The socket of a battery module's stacking connector is mounted on top of a steel lid, over a window. Rain or hose water on the lid must not reach the window. Design the seal between lid and socket; the datum is the window's centre on the lid's upper face.

- Window in the lid: 34 x 78 mm, corner radius 9 mm.
- Socket housing: a flat plate of 40.8 x 94.8 mm, held 2 mm above the lid by four round stops, 6 mm across, at (±16, ±43) mm. Screws pass through the stops and the lid.
- A collar surrounds the housing. Its recess over the lid is 47 x 101 mm and 2 mm high, with 9 mm corners.
- The joint is clamped once, for life, by four small screws that can't press hard.
- One per module, 100,000 a year.

The stops fix the gap at 2 mm, so the seal only has to be thicker than that and soft. Silicone foam 3 mm thick is squeezed by a third, which closes it against sheet and plastic without much force from four small screws.

A flat shape can be cut on a steel-rule die, with no mould. The outline of 46.6 x 100.6 mm fills the collar's recess with 0.2 mm to spare a side, so the recess locates the gasket. The window repeats the lid's, 34 x 78 mm, so the foam covers all the metal between.

Four 6.2 mm holes slip over the stops. Each is ringed by foam, which also seals the screw holes in the lid. The narrowest web, between a hole and the window, is 3.2 mm, enough to cut and handle without tearing.

The part in build123d (millimetres):

```python
"""Collar gasket."""

from build123d import *

foam = 3
collar = (45, 99)
collar_r = 8
collar_screws = [(x, y) for x in (-16, 16) for y in (-43, 43)]
lid_window = ((34, 78), 9)


def level(z):
    return Plane.XY.offset(z)


def drill(places, d, z0, z1, taper=0):
    with BuildSketch(level(z0)) as holes:
        with Locations(*places):
            Circle(d / 2)
    extrude(holes.sketch, z1 - z0, taper=taper, mode=Mode.SUBTRACT)


def flat(size, r, t, window=None, holes=()):
    """A rounded rectangle of sheet, with a (size, radius) window and (places, diameter) holes."""
    with BuildPart() as p:
        with BuildSketch():
            RectangleRounded(*size, r)
            if window:
                RectangleRounded(*window[0], window[1], mode=Mode.SUBTRACT)
        extrude(amount=t)
        for places, d in holes:
            drill(places, d, 0, t)
    return p.part


collar_gasket = dict(size=[v + 1.6 for v in collar], r=collar_r + 0.8, t=foam, window=lid_window, holes=[(collar_screws, 6.2)])

result = flat(**collar_gasket)
```
